This is the upper half of the figure's elbow. Everything is measured from the pivot's axis.

- Upper-arm tube: Ø44.45, bored to Ø41.6 for 25 mm, starting at 48 mm. Two M4 screws cross it at 58 mm, parallel to the pivot.
- Forearm: a Ø43 head, 9 mm thick, with a Ø30 × 1.5 friction washer glued on each face, inside a Ø54 shroud that turns with it.
- Pivot: a Ø8 shoulder screw. On one side a sliding presser, 28 mm across the arm and 18 along it, must reach the washer.
- Stop: a hardened Ø6 pin at 19.5 mm, toward the tube.
- Covers: M3 screws at 13 mm either side of the pivot, along the arm.

The elbow folds to 110°. The forearm mirrors your shape about the fold, and 12 mm must stay free for a finger. A child may pull 100 N at 237 mm, from any side. Eight a year.

A pull at the claw gives 24 N·m, and 1.2 kN at the stop pin, so I take 6061-T6 bar. It is turned first, then the fork is milled.

The fork is 22 mm wide with a 12.5 mm gap, which gives the forearm's 12 mm pack 0.5 mm of play. Its mouth flares so that glued washers aren't scraped off on entry. The gap's floor lies 27.5 mm from the pivot, 0.5 mm clear of the shroud.

One cheek has the oblong opening for the presser; both hold the stop pin, pressed in.

For the finger, the nose tapers at 35°, half the angle left between the folded arms, and the neck is 19 mm wide. That leaves 12.6 mm.

A spigot, hollowed to Ø25, enters the tube. A sideways pull is the hard case: I estimate up to 165 MPa in the cheeks, to be tested.

The model, in build123d:

```python
"""Elbow clevis."""

import math
from build123d import *

UP = (Align.CENTER, Align.CENTER, Align.MIN)
DOWN = (Align.CENTER, Align.CENTER, Align.MAX)
CUT = Mode.SUBTRACT
FAR = 500  # reach of cutting bodies
SEAM = 0.5
SLIDE = 0.05  # play of machined seats
PRESS = 0.02  # holes for m6 dowels are reamed this much under
EDGE = 0.5  # lead-in chamfer
DOWEL = 6
BEND = 110
TUBE = 44.45
TUBE_SEAT, SPIGOT_LONG, TUBE_SCREW_IN = 41.6, 24, 10
SPIGOT = TUBE_SEAT - SLIDE
ELBOW = 54
KNUCKLE_FACE, KNUCKLE_NOSE, KNUCKLE_ROUND = 30, 18, 12
KNUCKLE, KNUCKLE_HOLLOW, KNUCKLE_HOLLOW_Z = 43, 25, 40
KNUCKLE_SEAT = KNUCKLE_FACE + KNUCKLE_NOSE
CROOK, CROOK_GAP = (180 - BEND) / 2, 13  # the noses taper at this angle, so that at full bend they leave this room for a finger
KNUCKLE_NECK, NECK_FILLET, WAIST_SLOPE = 19, 5, 40  # the necks leave as much at the shroud
TONGUE_T, ELBOW_PIN_R = 9, 19.5  # the stop pin crosses the fork within the shroud's Ø54
FRICTION_T = 1.5
FORK_W = 22
FORK_FLOOR = ELBOW / 2 + SEAM
FORK_ROOT = 1.5
FORK_GAP, FORK_PLAY, FORK_FLARE, FORK_FLARE_ANGLE = TONGUE_T + 2 * FRICTION_T, 0.5, 1.5, 30
PIVOT = 8
COVER_SCREWS = 26
PRESSER = (28, 18)  # oblong, so that it slides in one cheek but can't turn; it passes the springs' force to the washers


def profile(*points, plane=Plane.XZ):
    """A closed outline; a third number is the radius of an arc that ends at that point (negative: it turns left)."""
    with BuildSketch(plane) as outline:
        with BuildLine():
            for a, b in zip(points, points[1:] + points[:1]):
                RadiusArc(a[:2], b[:2], b[2]) if len(b) > 2 else Line(a[:2], b[:2])
        make_face()
    return outline.sketch


def facing(at, z, x=None):
    return Location(Plane(at, x_dir=x, z_dir=z))


def posts(places, d, high):
    with Locations(*places):
        Cylinder(d / 2, abs(high), align=UP if high > 0 else DOWN)


def bores(places, d, deep):
    """Holes up (+) or down (-) from each place."""
    with Locations(*places):
        Cylinder(d / 2, abs(deep), align=UP if deep > 0 else DOWN, mode=CUT)


def cross_holes(places, d, along, long=FAR):
    with Locations(*[facing(p, along) for p in places]):
        Cylinder(d / 2, long, mode=CUT)


X = Vector(1, 0, 0)


def crook(z):
    """The radius of a knuckle's nose, that far from the pivot."""
    return z * math.tan(math.radians(CROOK)) - CROOK_GAP / 2 / math.cos(math.radians(CROOK))


KNUCKLE_WAIST = crook(KNUCKLE_FACE)
KNUCKLE_HEAD_Z = KNUCKLE_FACE - (TUBE / 2 - KNUCKLE_WAIST) / math.tan(math.radians(WAIST_SLOPE))
NOSE_Z = KNUCKLE_FACE + (TUBE / 2 - KNUCKLE_WAIST) / math.tan(math.radians(CROOK))  # where the taper would meet the tube


def knuckle_blank():
    """What clevis and tongue are milled from; the pivot lies along x, the tube's spigot up z."""
    r, spigot, tip, end = TUBE / 2, SPIGOT / 2, -KNUCKLE / 2 - 1, KNUCKLE_SEAT + SPIGOT_LONG
    with BuildPart() as blank:
        with BuildSketch(Plane.XZ) as section:
            Polygon((0, tip), (r, tip), (r, KNUCKLE_HEAD_Z), (KNUCKLE_WAIST, KNUCKLE_FACE), (r, NOSE_Z), (r, KNUCKLE_SEAT), (spigot, KNUCKLE_SEAT), (spigot, end - EDGE), (spigot - EDGE, end), (0, end), align=None)
            fillet([v for v in section.vertices() if KNUCKLE_FACE + 1 < v.Y < KNUCKLE_SEAT - 1], KNUCKLE_ROUND)
        revolve(axis=Axis.Z)
        bores([(0, 0, KNUCKLE_HOLLOW_Z)], KNUCKLE_HOLLOW, FAR)
    return blank.part


def knuckle_outline(play=0):
    """A round head on a neck, under the nose."""
    with BuildSketch(Plane.YZ) as outline:
        Circle(KNUCKLE / 2 + play)
        Rectangle(KNUCKLE_NECK + 2 * play, KNUCKLE_SEAT, align=(Align.CENTER, Align.MIN))
        with Locations((0, KNUCKLE_FACE - play)):
            Rectangle(TUBE, KNUCKLE_NOSE + play, align=(Align.CENTER, Align.MIN))
        fillet([v for v in outline.vertices() if 1 < v.Y <= KNUCKLE_FACE and abs(v.X) < KNUCKLE_NECK], NECK_FILLET - play)
    return outline.sketch


def knuckle(wide):
    with BuildPart() as shape:
        extrude(knuckle_outline(), amount=wide / 2, both=True)
        posts([(0, 0, KNUCKLE_FACE)], 2 * TUBE, FAR)
    with BuildPart() as piece:
        add(knuckle_blank())
        add(shape.part, mode=Mode.INTERSECT)
        cross_holes([(0, 0, KNUCKLE_SEAT + TUBE_SCREW_IN)], 4, X)
        cross_holes([(0, 0, 0)], PIVOT + 0.03, X)  # 0.03 of play on the pivot screw
    return piece.part


def presser_outline(play=0):
    with BuildSketch(Plane.YZ) as outline:
        SlotOverall(PRESSER[0] + play, PRESSER[1] + play)
    return outline.sketch


FLARE_Z = FORK_FLARE / math.tan(math.radians(FORK_FLARE_ANGLE)) - KNUCKLE / 2  # where the fork's lead-in ends

near, far, tip = -FORK_GAP / 2, FORK_GAP / 2 + FORK_PLAY, -KNUCKLE - FLARE_Z
with BuildPart() as clevis:
    add(knuckle(FORK_W))
    gap = profile((near + FORK_ROOT, FORK_FLOOR), (near, FORK_FLOOR - FORK_ROOT, -FORK_ROOT), (near, FLARE_Z), (near - 2 * FORK_FLARE, tip), (far + 2 * FORK_FLARE, tip), (far, FLARE_Z),
                  (far, FORK_FLOOR - FORK_ROOT), (far - FORK_ROOT, FORK_FLOOR, -FORK_ROOT))
    extrude(gap, amount=KNUCKLE, both=True, mode=CUT)
    extrude(presser_outline(), amount=FORK_W, mode=CUT)
    cross_holes([(0, 0, s * COVER_SCREWS / 2) for s in (-1, 1)], 3, X)
    cross_holes([(0, 0, ELBOW_PIN_R)], DOWEL - PRESS, X)

result = clevis.part
```
